- Shows on a relay's front whether the lamp inside is lit.
- Datum: the front panel's face; depths run inwards.
- Opening: 5.3 mm in diameter to 1 mm deep, then 4.2 mm to the panel's back at 3 mm.
- The lamp sits on a board 16.8 mm deep. Resin covers the board up to 12.8 mm deep, and the lens must stay clear of it.
- It should be visible from the side as well as from straight ahead.
- A finger or a screwdriver must neither push it in nor lever it out.
- The air behind the panel can reach 100 °C.
- 50,000 a year.

Light has to cross more than 12 mm from the lamp to the panel, so lens and light pipe are one clear piece. Polycarbonate stays stiff at 100 °C, where acrylic begins to soften.

The head is 4.9 mm across and sits on the step in the opening, so it cannot be pushed in. Its dome stands 0.6 mm proud of the panel to be seen from the side. A 4 mm shank fills the hole.

Behind the panel a 3 mm pipe runs on and ends 12.3 mm deep, 0.5 mm short of the resin. It tapers slightly towards its tip.

To stop it being levered out, the end of the shank is heat-staked to a bead 5 mm across and 0.5 thick, 0.4 mm wider than the hole all round. Before staking everything behind the head is narrower than the hole, so the lens drops in from the front. It is moulded with the parting line under the head, where the gate mark is hidden.

The model, in FreeCAD:

```python
"""Lens. A domed head on a light pipe. It goes in from the front, and its shank's end is heat-staked to a bead.

Z points forward from the panel's back, which is 3 mm behind the panel's face.
"""

import math

import FreeCAD as App
import Part
from FreeCAD import Vector

LENS_D = 4.9
LENS_DOME = 0.6
LENS_RING = (5.3, 1)
LENS_GRIP = 3
LENS_SHANK = 4
LENS_BEAD = (5, 0.5)
PIPE_D = 3
PIPE_L = 9.3
staked = True

head, shank, pipe, under = LENS_D / 2, LENS_SHANK / 2, PIPE_D / 2, LENS_GRIP - LENS_RING[1]
bead, end = LENS_BEAD[0] / 2, -LENS_BEAD[1]
foot = [(bead, end), (bead, 0), (shank, 0)]
if not staked:
    end *= (bead ** 2 - pipe ** 2) / (shank ** 2 - pipe ** 2)
    foot = [(shank, end)]

top = LENS_GRIP + LENS_DOME
points = [(0, top), (0, -PIPE_L), (pipe - 0.1, -PIPE_L), (pipe, end), *foot,
          (shank, under), (head, under), (head, LENS_GRIP)]
outline = Part.makePolygon([Vector(x, 0, z) for x, z in points])

# The dome is a spherical cap, level at its top
radius = (head ** 2 + LENS_DOME ** 2) / (2 * LENS_DOME)
angle = math.asin(head / radius) / 2
middle = Vector(radius * math.sin(angle), 0, top - radius * (1 - math.cos(angle)))
dome = Part.Arc(Vector(head, 0, LENS_GRIP), middle, Vector(0, 0, top)).toShape()

profile = Part.Face(Part.Wire(outline.Edges + [dome]))
result = profile.revolve(Vector(0, 0, 0), Vector(0, 0, 1), 360)
Part.show(result)
```
